A robot's wrist turns in a fork. One side is carried by its reducer; this part carries the other side's bearing and lets the wrist motor's two leads through.

Depths are from the seat on the fork's outer side:

1. The seat is the floor of a recess 80 mm across and 6 mm deep, under a cover.
2. The fork's wall is 5 mm thick there, with a 66 mm H7 bore.
3. The wrist's face is 6 mm down. A ball bearing, 50 × 65 × 7 mm, lies in it from 6 to 13 mm. Its outer ring is free to slide.
4. The wall has six M3 threads on a 74 mm circle, evenly spaced. One of them, at the fork's tip, belongs to a long screw of the cover.
5. Two leads, 4 and 3.5 mm thick, swing 120 deg each way in the opening. They need at least 40 mm.
6. Radial load 500 N, with acceleration.
7. 400 a year.

The leads want the largest hole and the bearing allows 50 mm, so this becomes a thin flanged sleeve. I bore it to 44 mm, which leaves a 3 mm wall under the bearing. With 500 N acting 5 mm beyond the pilot, the bending stress stays below 1 MPa, so 6061-T6 will do.

It is turned in two chuckings, then drilled. A pilot just under 66 mm, 4.5 mm long, centres it and stops short of the wall's inner face. A 54 mm shoulder then reaches down to 6 mm and stops the bearing's inner ring without touching the outer one. The seat is 50.025 mm, a light press, as the other ring does the sliding.

The flange is 3 mm thick and 79.6 mm across, so low screw heads stay inside the 6 mm recess. All six holes are drilled 3.4 mm; five hold the stub and the sixth lets the cover's screw pass. A 2 mm radius at the outer mouth spares the leads.

CAD program (CadQuery, mm):

```python
"""J5 stub."""

import math
import cadquery as cq

LEAD_IN = 0.5
PLAY = 0.02
TIGHT = 0.025
SLOT_HALF = 37.5
FORE_FLOOR = 42
WRIST_HALF = 36
CLEARANCE = {3: 3.4, 4: 4.5, 5: 5.5, 6: 6.6, 8: 9}
HAT_17_OD, HAT_17_PCD = 80, 74  # the flat series
J5_BEARING = (50, 65, 7)

J5_STUB_PILOT = 66
J5_STUB_T = 3


def fit(d):
    """The radius of a pilot that slips into a bore of that size."""
    return (d - PLAY) / 2


def stub(flange_d, flange_t, pilot_d, pilot_l, shoulder_d, shoulder_l, bearing, inside):
    """A hollow stub for a joint's idle bearing: its flange stands on z = 0, and the harness passes through it."""
    end, seat = -shoulder_l - bearing[2], (bearing[0] + TIGHT) / 2
    bore, shoulder, pilot, flange = inside / 2, shoulder_d / 2, fit(pilot_d), flange_d / 2
    chamfer, r = 1, 2
    mid = r * (1 - math.sqrt(0.5))
    return (
        cq.Workplane("XZ")
        .moveTo(bore, end + chamfer)
        .lineTo(bore + chamfer, end)
        .lineTo(seat - LEAD_IN, end)
        .lineTo(seat, end + LEAD_IN)
        .lineTo(seat, -shoulder_l)
        .lineTo(shoulder, -shoulder_l)
        .lineTo(shoulder, -pilot_l)
        .lineTo(pilot - LEAD_IN, -pilot_l)
        .lineTo(pilot, -pilot_l + LEAD_IN)
        .lineTo(pilot, 0)
        .lineTo(flange, 0)
        .lineTo(flange, flange_t - LEAD_IN)
        .lineTo(flange - LEAD_IN, flange_t)
        .lineTo(bore + r, flange_t)
        .threePointArc((bore + mid, flange_t - mid), (bore, flange_t - r))
        .close()
        .revolve(360, (0, 0, 0), (0, 1, 0))
    )


J5_STUB = stub(HAT_17_OD - 0.4, J5_STUB_T, J5_STUB_PILOT, FORE_FLOOR - SLOT_HALF, J5_BEARING[0] + 4, FORE_FLOOR - WRIST_HALF, J5_BEARING, J5_BEARING[0] - 6)
J5_STUB_HOLES = (
    cq.Workplane("XY")
    .polarArray(HAT_17_PCD / 2, 0, 360, 6)
    .circle(CLEARANCE[3] / 2)
    .extrude(J5_STUB_T)
)

result = J5_STUB.cut(J5_STUB_HOLES)
```
